- Job: the lit strip along the top of a roaming laser tag toy. It glows in the team's colour.
- Datum: the apex where the roof's four slopes would meet. Each falls at 38° (0.78 in 1). The roof wall is 1.7 mm thick.
- The roof has an upright slot for the bar, running front to rear over the apex. It reaches 27.4 mm each way, and is 10.6 mm wide at the middle and 9 mm at its round ends. These sizes hold 26.6 mm below the apex; it narrows upward by 0.55° a side.
- Colour lamps sit on a board 28.4 mm below the apex.
- Inside the roof, keep within 7.5 mm of the centre line, because posts stand beyond that.
- The bar goes in from inside the shell and must not push out.
- The 250 g toy may fall 1 m onto its back.
- 60,000 a year.

The bar has to pass light, fill a slot that bends over a ridge, and take a fall. I mould it in PC, which is clear and tough.

It follows both slopes and rounds the ridge at 13 mm radius. The underside follows at 10.7 mm, so the wall stays about 2.3 mm thick and lights evenly. The outline is 0.05 mm smaller than the slot all round.

The face lies 0.7 mm below the slopes, measured upright. At the ridge that leaves the bar about 0.2 mm lower than the roof edges beside it, so a flat floor meets the shell first. A 0.7 mm bevel softens the rim.

Two flanges, about 13 mm wide, are glued under the front and rear slopes. They are wider than the slot, so the bar cannot come out. They start nearly 12 mm from the apex, clear of the middle 6.7 mm, where the side slopes would close on them.

The part in FreeCAD (millimetres):

```python
"""Light bar, in its place in the toy: z = 0 is the floor the toy stands on, the roof's apex is at x = y = 0, z = 86.96, and the bar runs along y."""

import math
import FreeCAD as App
import Part
from FreeCAD import Vector

DRAFT = 0.75
WALL = 1.7
PLAY = 0.1  # across a glued lens, half of it on each side
SKIRT = (32, 50.5, 13)
LAND = (63.4, 31.8, 4.6)
SEAM = SKIRT[0]
ROOF_HALF = 30.2
ROOF_SLOPE = 0.78
BAR_W, BAR_END_W, BAR_REACH, BAR_SUNK, BAR_CROWN_R, BAR_BEVEL = 10.6, 9, 27.4, 0.7, 13, 0.7
BAR_FLANGE_W, BAR_FLANGE_FROM, LENS_FLANGE_T = 13.4, 11.5, 1.5


def tan(angle):
    return math.tan(math.radians(angle))


def rounded_rectangle(x0, x1, y0, y1, z, r):
    k = r * (1 - math.sqrt(0.5))
    arcs = [
        Part.Arc(Vector(x1 - r, y0, z), Vector(x1 - k, y0 + k, z), Vector(x1, y0 + r, z)),
        Part.Arc(Vector(x1, y1 - r, z), Vector(x1 - k, y1 - k, z), Vector(x1 - r, y1, z)),
        Part.Arc(Vector(x0 + r, y1, z), Vector(x0 + k, y1 - k, z), Vector(x0, y1 - r, z)),
        Part.Arc(Vector(x0, y0 + r, z), Vector(x0 + k, y0 + k, z), Vector(x0 + r, y0, z)),
    ]
    edges = []
    for arc, following in zip(arcs, arcs[1:] + arcs[:1]):
        edges += [arc.toShape(), Part.LineSegment(arc.EndPoint, following.StartPoint).toShape()]
    return Part.Wire(edges)


def slab(x0, x1, y0, y1, z0, z1, r, draft=DRAFT):
    """A block of that outline at z0, which narrows toward z1."""
    x0, x1 = sorted((x0, x1))
    y0, y1 = sorted((y0, y1))
    d = abs(z1 - z0) * tan(draft)
    return Part.makeLoft([
        rounded_rectangle(x0, x1, y0, y1, z0, r),
        rounded_rectangle(x0 + d, x1 - d, y0 + d, y1 - d, z1, r - d),
    ], True, True)


ROOF_APEX = LAND[0] + ROOF_HALF * ROOF_SLOPE
ROOF_WALL = WALL * math.hypot(1, ROOF_SLOPE)  # measured upright


def gable(drop, r=0, reach=45):
    """All that lies under the front and rear roof facets, lowered by drop, with a round crown."""
    top = ROOF_APEX - drop
    steep = math.hypot(1, ROOF_SLOPE)
    y = r * ROOF_SLOPE / steep  # where the crown meets the facets
    points = [
        Vector(-reach, y, top - y * ROOF_SLOPE),
        Vector(-reach, reach, top - reach * ROOF_SLOPE),
        Vector(-reach, reach, SEAM),
        Vector(-reach, -reach, SEAM),
        Vector(-reach, -reach, top - reach * ROOF_SLOPE),
        Vector(-reach, -y, top - y * ROOF_SLOPE),
    ]
    side = Part.makePolygon(points)
    if r:
        crown = Part.Arc(points[-1], Vector(-reach, 0, top - r * (steep - 1)), points[0])
        side = Part.Wire(side.Edges + [crown.toShape()])
    return Part.Face(side).extrude(Vector(2 * reach, 0, 0))


def bar_outline(more, z):
    """The light bar from above."""
    r, half, end = BAR_END_W / 2 + more, BAR_W / 2 + more, BAR_REACH - BAR_END_W / 2
    edges = []
    for s in (1, -1):
        edges.append(Part.Arc(Vector(s * r, -s * end, z), Vector(s * half, 0, z), Vector(s * r, s * end, z)).toShape())
        edges.append(Part.Arc(Vector(s * r, s * end, z), Vector(0, s * (end + r), z), Vector(-s * r, s * end, z)).toShape())
    return Part.Wire(edges)


def bar_underside():
    return gable(ROOF_WALL + LENS_FLANGE_T, BAR_CROWN_R - 2.3)


low = LAND[0] - 3
# glued under the front and rear facets
flanges = [
    slab(-BAR_FLANGE_W / 2, BAR_FLANGE_W / 2, s * BAR_FLANGE_FROM, s * (BAR_REACH + 1.4), low, ROOF_APEX, 2).common(gable(ROOF_WALL))
    for s in (1, -1)
]

bar = Part.makeLoft([
    bar_outline(-PLAY / 2, low),
    bar_outline(-PLAY / 2 - (ROOF_APEX - low) * tan(0.55), ROOF_APEX),
], True, True)
bar = bar.common(gable(BAR_SUNK, BAR_CROWN_R))
# the rim of the top, without the straight lines across it
rim = [e for e in bar.Edges if e.BoundBox.ZMin > low + 1 and e.BoundBox.YLength > 0.1]
bar = bar.makeChamfer(BAR_BEVEL, rim)
bar = bar.multiFuse(flanges).removeSplitter()
bar = bar.cut(bar_underside()).removeSplitter()

result = bar
Part.show(result)
```
